This is the top of an operator's desk, 150 a year. Under it is a welded steel frame, 1200 x 520 mm outside, with tubes 40 mm wide round the edge and nothing in the middle. From the desk's centre, right and rear positive:
- a mast of 90 x 60 mm comes up through the top at (18, 190);
- a button box, 250 x 130 mm, stands at (−434, 117), and its switches reach 10 mm below the surface within a field of 151 x 75 mm;
- cables for monitor, keyboard and mouse come up at (300, 195) through a grommet for a 26 mm hole.

The monitor weighs 4.6 kg. People lean on the front edge, and drawer pulls stand 20 mm out from the frame.

The frame is steel and can be welded to its top, which stiffens both. The worktop is therefore one sheet of 2 mm DC01, laser-cut, bent and painted with the frame.

It measures 1270 x 580 mm and overhangs the frame by 35 mm at the ends and 30 mm front and rear, so the drawer pulls stay under it. All four edges fold down 25 mm. That gives a leaning arm a smooth edge and keeps the overhang stiff. Folding alone would leave each corner with a notch of 4 x 4 mm in the surface and a slit of 2 mm in the fold, with square edges that can cut a hand. All four are therefore welded shut and ground to a radius of 4 mm, the same as the bends have, before painting. Between the tubes the sheet spans 440 mm; the monitor's 45 N bends it by less than 1 mm.

The mast's opening is 92 x 62 mm, 1 mm clear all round, because the mast is lowered in from above. Under the button box, an opening of 170 x 92 mm lets the switches and their leads through, and the box covers it. The grommet's hole is 40 mm and not the 26 mm asked for, which is too small: the connector on the monitor's mains lead is about 28 x 20 mm, or 34.4 mm across its corners, and would not pass. The larger hole still clears the rear tube by 5 mm. The grommet asked for doesn't fit it, so that piece's designer is asked for a slit one for 40 mm, with a rim of at most 4 mm, which is put in round the leads once their connectors are through.

CAD program (OpenSCAD, mm):

```openscad
// Worktop.

$fn = 96;
eps = 0.01;

DESK_D = 520;
TUBE = 40;
WORKTOP_W = 1270;
WORKTOP_D = 580;
WORKTOP_EDGE = 25;
WORKTOP_T = 2;
INNER_Y = DESK_D / 2 - TUBE;
MAST_X = 18;
MAST_SERIES = 30;
MAST_CELLS = [3, 2];
MAST_Y = INNER_Y - MAST_SERIES;
BOX_AT = [-434, 117];
WORKTOP_GROMMET = [300, 195];
WORKTOP_HOLE = 40;  // passes the monitor's mains connector, 34.4 across its corners

// A box between its faces, with rounded upright edges.
module block(x0, x1, y0, y1, z0, z1, radius) {
    translate([x0, y0, z0])
        linear_extrude(z1 - z0)
            offset(r = radius) offset(delta = -radius)
                square([x1 - x0, y1 - y0]);
}

// A solid with upright sides and a rounded lower edge; x and y are the centres of its corners, bend the height of the radius' centre.
module pan(x, y, bend, radius, high) {
    hull()
        for (i = [-1, 1], j = [-1, 1])
            translate([i * x, j * y, 0])
                rotate_extrude()
                    intersection() {
                        translate([0, bend]) union() {
                            circle(radius);
                            square([radius, high - bend]);
                        }
                        square([radius, high]);
                    }
}

// Lies upside down in its own frame. Its corners are welded shut and ground to the bends' outside radius.
module worktop() {
    w = MAST_CELLS[0] * MAST_SERIES / 2 + 1;
    d = MAST_CELLS[1] * MAST_SERIES / 2 + 1;
    r = 2 * WORKTOP_T;
    x = WORKTOP_W / 2 - r;
    y = WORKTOP_D / 2 - r;
    difference() {
        pan(x, y, r, r, WORKTOP_EDGE);
        pan(x, y, r, r - WORKTOP_T, WORKTOP_EDGE + eps);
        block(MAST_X - w, MAST_X + w, -MAST_Y - d, -MAST_Y + d, -eps, WORKTOP_T + eps, 1);
        block(BOX_AT[0] - 85, BOX_AT[0] + 85, -BOX_AT[1] - 46, -BOX_AT[1] + 46, -eps, WORKTOP_T + eps, 5);
        translate([WORKTOP_GROMMET[0], -WORKTOP_GROMMET[1], -eps])
            cylinder(d = WORKTOP_HOLE, h = WORKTOP_T + 2 * eps);
    }
}

worktop();
```
